- The left of two fingers that bite guests in fun; a servo turns it, and it turns the right one. 20 a year, indoors, in a bright colour.
- Datum: the servo's axis and the top of its collar.
- Servo horn: hub 7 mm across, from 0.5 to 4.2 up. Its arm is 1.5 thick, its underside 2.7 up, tapering from 5.6 to 3.6 wide over 13.5. It points 45 degrees outward from straight ahead. An M1.6 screw passes it 10.5 from the axis, into a nut under the finger.
- Right finger: axis 16.4 away, turning equally and oppositely; teeth of module 1.25, 13 to the circle, 20 degrees.
- Jaw: upright 2 mm sheet, its middle plane 2.7 inward of the axis. Its tang is 4 high and starts 38.5 ahead; a notch below, 2.2 wide and 1.5 deep, lies 41.5 ahead. Jaws wear and get replaced.
- Travel: 30 degrees open to 3 past straight, where 1 mm rubber pads on the jaws' inner faces meet. The servo is sent on to 4.6, to take up the teeth's backlash and press them.
- Stall torque 0.15 N m, or 2.6 N at the jaw, 58 ahead.
- A guest's finger behind the jaws should have room.

The shape is flat with pockets from above, so it prints lying down without supports. I choose orange PETG, which is tougher than PLA when a guest pulls at it.

- **Thickness:** 5 mm. With the stall torque on one tooth, 18.5 N / (1.25 x 5 x 0.26) = 11 MPa, about a quarter of PETG's strength.
- **Teeth:** eight of the 13 are enough for the travel.
- **Horn:** its arm lies in a recess with 0.15 mm of play on each side. The recess walls turn the finger, and the M1.6 screw keeps the horn down. The arm's outer side swells to a corner at (13, -9), which leaves 1.4 mm of wall round the horn's tip. With that corner at (11.2, -9), the recess breaks out through the side by 0.25 mm and the horn's tip stands 0.1 mm proud.
- **Arm:** it bows outward before it comes in to the jaw. With a mirrored partner that leaves about 22 mm between the elbows when shut, so a fingertip there isn't crushed. The arm is about 5 mm wide and sees some 4 MPa at stall.
- **Jaw:** its tang drops into a channel 2.2 mm wide and hooks over a rib 1.2 mm high, so it can't be pulled out forwards. Tape round the straight end shuts it in and peels off for a new jaw.

The model, in build123d:

```python
"""Driven finger. The origin is on the servo's axis at the finger's underside, 0.4 above the top of the collar; -y is ahead and +x outward."""

import math
from build123d import *

UP = (Align.CENTER, Align.CENTER, Align.MIN)
FIT = 0.15  # play on each side of a bought part in a printed pocket
SERVO_UP = 6.8
COLLAR_H = 4
SPLINE_H = 3
HORN_HUB_D = 7
HORN_T = 1.5
HORN_L = 13.5
HORN_ROOT = 5.6
HORN_TIP = 3.6
HORN_ANGLE, HORN_SCREW_R = -45, 10.5
SERVO_Z = 19.4  # underside of the servo's ears, above the ground like FINGER_Z
MODULE, GEAR_TEETH, BACKLASH = 1.25, 13, 0.15
FINGER_Z, FINGER_T = 30.6, 5
TIP_X, TIP_W, TIP_Y, TIP_L = -5, 4.6, -37.5, 10  # the straight end, from the pivot
ARM = [(0, 6), (7, 4.5), (11, 2), (12, -2), (13, -9), (12, -18), (9.5, -19), (TIP_X + TIP_W, TIP_Y), (TIP_X + TIP_W, TIP_Y - TIP_L),
       (TIP_X, TIP_Y - TIP_L), (TIP_X, TIP_Y + 1), (4, -18), (3.5, -10), (3, -5)]  # the corner at (13, -9) leaves a wall round the horn's tip
JAW_T = 2
JAW_X = TIP_X + TIP_W / 2  # middle of its sheet
TANG_Y, TANG_FLOOR, TANG_PLAY, TANG_LEAD_IN = TIP_Y - 1, 1, 0.1, 0.3  # the tang lies in a channel of the finger
RIB_Y, RIB_L, RIB_H = TANG_Y - 3, 2, 1.2  # and hooks over a rib across it


def polar(r, degrees):
    return r * math.cos(math.radians(degrees)), r * math.sin(math.radians(degrees))


def gear_sector(angles):
    """A finger's root, with involute teeth (20 degrees) at those angles."""
    pitch_r = MODULE * GEAR_TEETH / 2
    base_r, tip_r, root_r = pitch_r * math.cos(math.radians(20)), pitch_r + MODULE, pitch_r - 1.25 * MODULE
    involute = lambda r: math.tan(math.acos(base_r / r)) - math.acos(base_r / r)
    half = lambda r: math.degrees((math.pi * MODULE / 2 - BACKLASH / 2) / (2 * pitch_r) + involute(pitch_r) - involute(r))
    radii = [base_r + (tip_r - base_r) * k / 4 for k in range(5)]
    with BuildSketch() as tooth:
        with BuildLine():
            low = Spline(*[polar(r, -half(r)) for r in radii])
            high = Spline(*[polar(r, half(r)) for r in radii])
            ThreePointArc(low @ 1, (tip_r, 0), high @ 1)
            Polyline(high @ 0, polar(root_r - 0.5, half(base_r)), polar(root_r - 0.5, -half(base_r)), low @ 0)
        make_face()
    with BuildSketch() as sector:
        Circle(root_r)
        with Locations(*[Rot(0, 0, a) for a in angles]):
            add(tooth.sketch)
    return sector.sketch


def finger_sketch(side):
    """Seen from above, about its pivot. The follower's teeth stand half a pitch round."""
    step = 360 / GEAR_TEETH
    angles = [180 + k * step for k in range(-3, 5)] if side > 0 else [(k + 0.5) * step for k in range(-4, 4)]
    with BuildSketch() as arm:
        Polygon(*[(side * x, y) for x, y in ARM[::-side]], align=None)
        fillet(arm.vertices().filter_by(lambda v: v.Y > -12 and abs(v.X) > 6), 4)
    with BuildSketch() as finger:
        add(arm.sketch)
        add(gear_sector(angles))
    return finger.sketch


def horn_sketch(play=0.0):
    with BuildSketch() as horn:
        Polygon((0, -HORN_ROOT / 2 - play), (HORN_L, -HORN_TIP / 2 - play), (HORN_L, HORN_TIP / 2 + play), (0, HORN_ROOT / 2 + play), align=None)
        with Locations((HORN_L, 0)):
            Circle(HORN_TIP / 2 + play)
    return horn.sketch.rotate(Axis.Z, HORN_ANGLE)


HORN_TOP = SERVO_UP + COLLAR_H + SPLINE_H + 1.2  # above the servo's ears
HORN_SEAT = SERVO_Z + HORN_TOP - HORN_T - FINGER_Z  # floor of the finger's recess


def finger_blank(side):
    """A finger with the channel for its jaw, which drops in from above."""
    width = JAW_T + 2 * TANG_PLAY
    with BuildPart() as finger:
        extrude(finger_sketch(side), FINGER_T)
        with BuildSketch(Plane.XZ.offset(-TANG_Y - TANG_PLAY)):
            with Locations((side * JAW_X, TANG_FLOOR)):
                Rectangle(width, FINGER_T, align=(Align.CENTER, Align.MIN))
            with Locations((side * JAW_X, FINGER_T)):
                Trapezoid(width + 2 * TANG_LEAD_IN, TANG_LEAD_IN, 45, rotation=180, align=(Align.CENTER, Align.MIN))
        extrude(amount=TIP_L, mode=Mode.SUBTRACT)
        with Locations((side * JAW_X, RIB_Y, TANG_FLOOR)):
            Box(width, RIB_L, RIB_H, align=UP)
    return finger.part


with BuildPart() as finger:
    add(finger_blank(1))
    with BuildSketch(Plane.XY.offset(HORN_SEAT)):  # recess for the servo's horn
        add(horn_sketch(FIT))
    extrude(amount=FINGER_T, mode=Mode.SUBTRACT)
    with BuildSketch():
        Circle(HORN_HUB_D / 2 + FIT)
        with Locations(polar(HORN_SCREW_R, HORN_ANGLE)):
            Circle(1)
    extrude(amount=FINGER_T, mode=Mode.SUBTRACT)

result = finger.part
```
